We need a post that stands between the two hub plates of a spraying drone and gives the canopy something to screw to. One part must serve both nose and tail.

Heights are from the lower plate's top face. The upper plate's underside is at 48 mm. The canopy wall is 2 mm thick and leans inward by 3 degrees. In the lower plate are two M3 clearance holes, 12 mm apart, 5 mm inboard of the wall's inner face. That plate's edge lies 3.7 mm inboard of the same face. In the upper plate is one, on the centreline, also 5 mm inboard of the inner face at that height. The canopy's M3 screw enters square to the wall, at 10 mm on the nose and 22 mm on the tail.

Loads are the canopy's weight and rotor wash. It is outdoors and wet with spray. 800 a year.

The canopy should lie flat on the post, so the post leans with the wall by 3 degrees and its ends are mitred to sit flat on the plates. That makes it a piece of 20 x 10 mm flat bar in 6061, sawn at an angle, drilled and tapped in a jig, then anodised against the spray. The 10 mm thickness puts the plate screws, 5 mm behind the wall, in the middle of the bar.

The end threads are M3, 7 mm deep, and run upright rather than along the leaning bar, so the screws sit square in the plates. Two at the foot stop the post from turning; one is enough at the head.

The lower plate's edge lies only 1.3 mm outside the centres of the foot screws, so their 3.4 mm holes break out of it by 0.4 mm. The plate's designer is therefore asked to move its nose and tail edges out by 2 mm. That leaves 1.6 mm of metal outside the holes and 1.7 mm of room to the canopy. The post is drawn to suit, with its foot screws where the brief has the holes.

Two threaded holes cross the bar, one at the nose's screw height and one at the tail's. Each post uses one of them, which saves a second part. They lie on the centreline, between the two foot threads and below the head thread, so no holes meet.

The part in CadQuery (millimetres):

```python
"""Canopy post. It leans with the canopy's wall. The nose uses one cross hole, the tail the other.

Here the bar stands straight along Z, with its middle at the origin and the canopy's wall on +Y.
CANOPY_SCREW_Z counts from midway between the plates, 24 mm above the lower plate's top face.
"""

import math
import cadquery as cq

PITCH = {3: 0.5, 4: 0.7, 5: 0.8, 6: 1, 10: 1.5}
CANOPY_WALL = 2
CANOPY_DRAFT = 3
CANOPY_SCREW_Z = (-14, -2)  # nose, tail
PLATE_GAP = 48
BAR_W, BAR_T, BAR_SCREW_X = 20, 10, 6


def cos(a):
    return math.cos(math.radians(a))


def tan(a):
    return math.tan(math.radians(a))


def tapped(d, at, tilt, depth):
    """A blind thread, with the drilled hole three pitches deeper."""
    core, deep = d - PITCH[d], depth + 3 * PITCH[d]
    return (
        cq.Workplane("XZ")
        .polyline([(0, 0), (d / 2, 0), (d / 2, depth), (core / 2, depth), (core / 2, deep), (0, deep + 0.3 * core)])
        .close()
        .revolve(360, (0, 0), (0, 1))
        .rotate((0, 0, 0), (1, 0, 0), tilt)
        .translate(at)
    )


BAR_HALF = PLATE_GAP / 2 / cos(CANOPY_DRAFT)
# each tap's start, and its turn about X from straight up
BAR_END_TAPS = [
    ((0, 0, BAR_HALF), 180 - CANOPY_DRAFT),
    ((BAR_SCREW_X, 0, -BAR_HALF), -CANOPY_DRAFT),
    ((-BAR_SCREW_X, 0, -BAR_HALF), -CANOPY_DRAFT),
]
BAR_FACE_TAPS = [(0, z / cos(CANOPY_DRAFT) - (CANOPY_WALL + BAR_T / 2) * tan(CANOPY_DRAFT)) for z in CANOPY_SCREW_Z]
BAR_THREAD = 7

bar = (
    cq.Workplane("YZ", origin=(-BAR_W / 2, 0, 0))
    .polyline([(y, s * BAR_HALF - y * tan(CANOPY_DRAFT)) for y, s in ((-BAR_T / 2, -1), (BAR_T / 2, -1), (BAR_T / 2, 1), (-BAR_T / 2, 1))])
    .close()
    .extrude(BAR_W)
)
for at, tilt in BAR_END_TAPS:
    bar = bar.cut(tapped(3, at, tilt, BAR_THREAD))
bar = bar.cut(
    cq.Workplane("XZ", origin=(0, BAR_T / 2, 0))
    .pushPoints(BAR_FACE_TAPS)
    .circle(3 / 2)
    .extrude(BAR_T)
)

result = bar
```
